Two openings in the sides of a robot's wrist, one over a belt drive and one over a coil of wires, are to be closed by the same part, 600 a year. Each opening has a flat rim whose outer edge is drawn round two circles, 69 mm in radius at the bend axis and 60 mm in radius 152 mm behind it. With the axis as datum and X forward, the rim has M4 threads at X 64 and −207 on the centre line, at X −4, 64 mm to each side, and at X −155, 55 mm to each side. Pulleys and screw heads stand 10.5 mm out of the rim. The part may stand out 25 mm, takes knocks and rubbing hoses, and must keep out dust.

Rim and screws are symmetrical about the centre line, so one casting fits both sides and one pattern pays for 600 pieces. I choose A356 in sand, 4.5 mm thick, because it takes knocks and rubbing. Only the joint face and the screw holes are machined.

The cover follows the rim, 281 x 138 mm, and is 20 mm high. Inside that leaves 15.5 mm, so the pulleys' screws clear it by 5 mm. The outer edge is rounded to 13 mm, which lets hoses slide over it.

Screws through the full height would be long, and their heads would catch the hoses. Each screw therefore sits in a notch open to the side, with 5 mm of metal under its head. Inside, a boss of 8.5 mm radius follows each notch of 4.5 mm, which keeps 4 mm of wall round the screw and closes the cover against dust.

CAD program (FreeCAD, mm):

```python
"""Wrist cover."""

import math
import FreeCAD as App
import Part
from FreeCAD import Vector

CLEARANCE = {3: 3.4, 4: 4.5, 5: 5.5, 6: 6.6, 8: 9, 10: 11, 12: 13.5, 16: 18}  # ISO 273
DRAFT = 2  # degrees, of the notches and bosses
COVER_WALL = 4.5
COVER_SEAT = 5  # under the cover screws' heads
FORK_OUTLINE = ((0, 0, 69), (-152, 0, 60))
SIDE_COVER_HIGH = 20
SIDE_SCREW = 4
SIDE_SCREWS = ((64, 0), (-4, 64), (-155, 55), (-207, 0), (-155, -55), (-4, -64))


def outline(circles, inset=0, z=0):
    """The wire of a band drawn anticlockwise round two circles (x, y, radius)."""
    (a, ra), (b, rb) = [(Vector(x, y, z), r - inset) for x, y, r in circles]
    along = (b - a).normalize()
    across = Vector(-along.y, along.x, 0)
    cos = (ra - rb) / (b - a).Length
    sin = math.sqrt(1 - cos ** 2)
    right = along * cos - across * sin
    left = along * cos + across * sin
    return Part.Wire([
        Part.LineSegment(a + right * ra, b + right * rb).toShape(),
        Part.Arc(b + right * rb, b + along * rb, b + left * rb).toShape(),
        Part.LineSegment(b + left * rb, a + left * ra).toShape(),
        Part.Arc(a + left * ra, a - along * ra, a + right * ra).toShape(),
    ])


def blend(first, last, edge=0):
    """The ruled body from one outline to another, with the edge of the last one rounded."""
    body = Part.makeLoft([first, last], True, True)
    if edge:
        top = last.CenterOfMass.z
        body = body.makeFillet(edge, [e for e in body.Edges if abs(e.CenterOfMass.z - top) < 0.01])
    return body


def drawn_in(circles, by):
    return tuple((x, y, r - by) for x, y, r in circles)


def shell(inset, below):
    rim = outline(FORK_OUTLINE, inset, -below)
    crown = outline(drawn_in(FORK_OUTLINE, 2), inset, SIDE_COVER_HIGH - inset)
    return blend(rim, crown, 13 - inset)


def skin():
    """The outside of the cover, with a notch at each screw."""
    body = shell(0, 2)
    rim = outline(FORK_OUTLINE)
    top = SIDE_COVER_HIGH + 1
    lean = (top - COVER_SEAT) * math.tan(math.radians(DRAFT))
    for x, y in SIDE_SCREWS:
        spot = Vector(x, y, 0)
        nearest = rim.distToShape(Part.Vertex(spot))[1][0][0]
        out = spot + (nearest - spot).normalize() * 12
        notch = [(x, y, 4.5), (out.x, out.y, 7)]
        body = body.cut(blend(outline(notch, 0, COVER_SEAT), outline(notch, -lean, top)))
    return body


def room():
    """The hollow of the cover, with a boss left at each screw."""
    body = shell(COVER_WALL, 3)
    high = SIDE_COVER_HIGH + 4
    lean = high * math.tan(math.radians(DRAFT))
    for x, y in SIDE_SCREWS:
        body = body.cut(Part.makeCone(8.5, 8.5 + lean, high, Vector(x, y, -4)))
    return body


def piece():
    """A thin cast cover on z = 0, with a notch and a boss at each screw."""
    body = skin().cut(room())
    body = body.cut(Part.makeBox(400, 200, 10, Vector(-300, -100, -10)))
    for x, y in SIDE_SCREWS:
        body = body.cut(Part.makeCylinder(CLEARANCE[SIDE_SCREW] / 2, COVER_SEAT, Vector(x, y, 0)))
    return body.removeSplitter()


result = piece()  # bedded in liquid sealant
Part.show(result)
```
